People pull a 32 A plug out of its wall socket by this outer covering, and it also guards the cord where it leaves the plug; 20,000 are needed a year, indoors. Heights run from the plug's floor: a rigid, resin-filled dome rises from a 63 mm rim at 7 mm, 56 mm across there and 18 mm at its top at 49.6 mm, with a bead 58.6 mm across and four flats between 11 and 13.5 mm. An 11 mm round cord leaves the top on the axis and is bent to every side in use; the hand may pull with 100 N, and the user should feel where the plug's key is, which stands out from the shroud below the rim, on the +X side.

Soft PVC moulded straight over dome and cord gives a covering without a joint, and it seals round the cord. It wraps the bead, whose edge takes the pull and whose flats stop it turning.

The skin is 3 mm thick over the dome, except at the bead, so it cools evenly, and at 62 mm it ends just inside the rim. A collar, 35 mm across at a height of 57 mm, gives the fingers something to pull on other than the cord.

The neck runs on to 75 mm with 4 mm of PVC round the cord. Three rows of slots, 2 mm deep, let it flex, and four ribs between them keep it from folding at one slot.

A fin 4 mm thick reaches 37 mm from the axis on the side opposite the key, so the hand can tell how to turn the plug. The mould's two halves part through it.

CAD program (CadQuery, mm):

```python
"""Plug grip."""

import math

import cadquery as cq

RIM_HIGH = 7
PLUG_FLOOR = 3
DOME_D = 62
DOME_R = 60
SKIN = 3
BEAD_Z, BEAD_D, BEAD_FLATS, BEAD_HIGH = 11, 58.6, 56.4, 2.5  # keys the grip to the cap
WAIST_Z, COLLAR_Z, COLLAR_D, COLLAR_T, NECK_D, NECK_TOP = 52, 57, 35, 6, 19, 75
NECK_SLOTS, NECK_RIB = (63, 67, 71), 2.5
FIN, FIN_T = ((-10, 50), (-37, 54), (-37, 52), (-19, 39.5)), 4
CORD_D = 11


def dome(inset, bottom):
    """The plug's dome, so far under its skin."""
    top = WAIST_Z - inset * 0.8

    def on_arc(z):
        return DOME_D / 2 - DOME_R + math.sqrt((DOME_R - inset) ** 2 - (z - RIM_HIGH) ** 2), z

    return (
        cq.Workplane("XZ")
        .moveTo(0, bottom)
        .lineTo(*on_arc(bottom))
        .threePointArc(on_arc((bottom + top) / 2), on_arc(top))
        .lineTo(0, top)
        .close()
        .revolve(360, (0, 0, 0), (0, 1, 0))
    )


def potted_cap():
    """The cap full of resin: a skirt that stands in the shroud's rim, a bead with four flats against pull and twist, and the dome."""
    seat = DOME_D / 2 - SKIN
    skirt = (
        cq.Workplane("XZ")
        .polyline([(0, PLUG_FLOOR), (seat - 0.15, PLUG_FLOOR), (seat, BEAD_Z), (0, BEAD_Z)])
        .close()
        .revolve(360, (0, 0, 0), (0, 1, 0))
    )
    bead_plane = cq.Workplane("XY", origin=(0, 0, BEAD_Z))
    bead = (
        bead_plane.circle(BEAD_D / 2)
        .extrude(BEAD_HIGH, taper=2)
        .intersect(bead_plane.rect(BEAD_FLATS, BEAD_FLATS).extrude(BEAD_HIGH, taper=2))
    )
    return dome(SKIN, BEAD_Z).union(skirt).union(bead)


neck = (
    cq.Workplane("XY", origin=(0, 0, WAIST_Z))
    .circle(NECK_D / 2)
    .extrude(NECK_TOP - WAIST_Z)
    .faces(">Z")
    .edges()
    .fillet(2)
)
collar = (
    cq.Workplane("XZ")
    .moveTo(0, COLLAR_Z - COLLAR_T / 2)
    .ellipseArc(COLLAR_D / 2, COLLAR_T / 2, -90, 90)
    .close()
    .revolve(360, (0, 0, 0), (0, 1, 0))
)
fin = cq.Workplane("XZ").polyline(FIN).close().extrude(FIN_T / 2, both=True)

# flexing slots between four ribs
slots = (
    cq.Workplane("XZ")
    .placeSketch(cq.Sketch().push([(NECK_D / 2, z) for z in NECK_SLOTS]).trapezoid(2.2, 4, 82, angle=90))
    .revolve(360, (0, 0, 0), (0, 1, 0))
    .cut(cq.Workplane("XY").box(2 * NECK_D, NECK_RIB, NECK_TOP, centered=(True, True, False)))
    .cut(cq.Workplane("XY").box(NECK_RIB, 2 * NECK_D, NECK_TOP, centered=(True, True, False)))
)

result = (
    dome(0, RIM_HIGH)
    .union(neck)
    .union(collar)
    .union(fin)
    .cut(slots)
    .cut(potted_cap())
    .cut(cq.Workplane("XY").circle(CORD_D / 2).extrude(NECK_TOP))
)
```
